When a switch turns on, a cam pushes an interlock rod down 20 mm through this crank pin, which sits 20 mm from the cam's axis. The cam is 4 mm thick, with a 6.1 mm hole countersunk to 8.5 mm on the face that runs 0.2 mm from a fixed case; on its other face the rod's flattened end, 3.2 mm thick, slides on the pin by a slot 8.6 mm wide, and a moulded base stands 7.1 mm from the cam. If someone forces the handle with the rod blocked, the pin takes up to 1,540 N (200 N x 139 mm / 18.1 mm); it must keep the rod on, never loosen, and last ten operations a day, at 3,000 pins a year.

One end of this pin has to resist wear and the other has to be deformed, so it is turned from 16MnCr5 and case-hardened everywhere but on its tail. The soft tail is then riveted into the cam's countersink. It finishes flush, because only 0.2 mm separates the cam from the case; a raised head would rub.

The 8 mm shoulder runs in the rod's 8.6 mm slot. It is 3.7 mm long, which leaves the 3.2 mm flat 0.5 mm of play after riveting, so the rod can tilt and slide without being pinched. A 12 mm head, 1.5 mm thick, laps the slot and keeps the rod on. Shoulder and head together stand 5.2 mm out, clear of the base at 7.1 mm.

The weakest section is the 6 mm tail at the cam's face. With the rod blocked, 1,540 N acting 2.1 mm out bends it to about 150 MPa, which this steel bears easily. The step from 8 to 6 mm seats squarely on the cam.

The part in FreeCAD (millimetres):

```python
"""Crank rivet."""

import FreeCAD as App
import Part
from FreeCAD import Vector

ROD_D = 8
ROTOR_CAM_T = 4
PIN_D = 8
PIN_TAIL = 6
PIN_SINK = 8.5


def turned(profile):
    """Revolves (radius, z) points about z."""
    points = [Vector(r, 0, z) for r, z in profile]
    face = Part.Face(Part.makePolygon(points + points[:1]))
    return face.revolve(Vector(0, 0, 0), Vector(0, 0, 1), 360)


def rivet_profile(d, grip, tail):
    """(radius, z) of a shoulder rivet; z = 0 is its shoulder. The tail is as set, or the blank of the same volume."""
    r, top = d / 2, -grip - 1.5
    return [(0, top), (r + 2, top), (r + 2, -grip), (r, -grip), (r, 0), (tail[0][0], 0), *tail, (0, tail[-1][1])]


def crank_rivet_profile(upset):
    r, head = PIN_TAIL / 2, PIN_SINK / 2
    tail = [(r, ROTOR_CAM_T + r - head), (head, ROTOR_CAM_T)] if upset else [(r, ROTOR_CAM_T + (head / r - 1) ** 2 * (head + 2 * r) / 3)]
    return rivet_profile(PIN_D, 0.4 * ROD_D + 0.5, tail)


upset = True

# drives the interlock rod, and is riveted flush
result = turned(crank_rivet_profile(upset))
Part.show(result)
```
